- The plate at the top of a gripper finger's two parallel links. It keeps the fingertip upright while the links swing.
- Datum: the inner link's pin; x away from the gripped object, z toward the fingertip.
- Inner link: 4 mm pin at (0, 0). Outer link: 4 mm pin at (16, −10). Both pins are fixed in the links, and this plate turns on them inside forks 8.2 mm wide.
- Fingertip holder: slides on from above, with a slot 8.2 mm wide, open from x = 0.3 to 22.2 and z = 7 to 18. Two 3 mm pins at (6, 12.5) and (15, 12.5) fix it.
- Load: 125 N along x, at worst at z = 129.
- Crumbs and damp hands. Four a year.

The load sits far above its pins, so the small ones decide. The two holder pins are 9 mm apart and take 125 × 116.5 / 9 = 1,620 N each. In a plate 8 mm thick that presses on the hole with 1,620 / (3 × 8) = 67 MPa, which 6061-T6 bears easily. A printed plastic plate would creep there.

I mill it from flat bar. Both faces are machined, since they are what guides the fingertip: 8 mm in an 8.2 mm fork leaves 0.1 mm a side.

The link holes are 4.05 mm, so the plate turns on its pins. The holder's holes are 2.97 mm and grip theirs. The outline follows the four holes with 2 mm corners, and its upper part stops at x = 0.5 and 22, just inside the holder's slot.

CAD program (OpenSCAD, mm):

```openscad
// Tip carrier. The plate between both links' tips; its origin is the inner link's pin.
// It is drawn flat: y here is the brief's z, toward the fingertip, and z runs through the thickness.

$fn = 96;
eps = 0.01;

press = 0.03;

worm_module = 1.25;
worm_d = 14.5;
worm_teeth = 24;
worm_z = 49;
wheel_axis = worm_z + (worm_d + worm_module * worm_teeth) / 2;

grip_crank = [27, wheel_axis];
grip_inner = [11, wheel_axis + 10];
grip_carrier = 8;
grip_pin = 4;

carrier_eye = grip_crank - grip_inner;
tang_pins = [[6, 12.5], [15, 12.5]];

module outline(corners, radius) {
    offset(r = radius) offset(delta = -radius)
        offset(r = -radius) offset(delta = radius)
            polygon(corners);
}

module drill(places, d, depth) {
    for (p = places)
        translate(p)
            cylinder(d = d, h = depth + 2 * eps, center = true);
}

x = carrier_eye[0];
y = carrier_eye[1];

difference() {
    linear_extrude(height = grip_carrier, center = true)
        outline([
            [-5.5, -5], [x - 2, y - 6], [x + 6, y - 4], [x + 6, 17.5],
            [0.5, 17.5], [0.5, 5], [-5.5, 5]
        ], radius = 2);
    drill([[0, 0], carrier_eye], grip_pin + 0.05, grip_carrier);
    drill(tang_pins, 3 - press, grip_carrier);
}
```
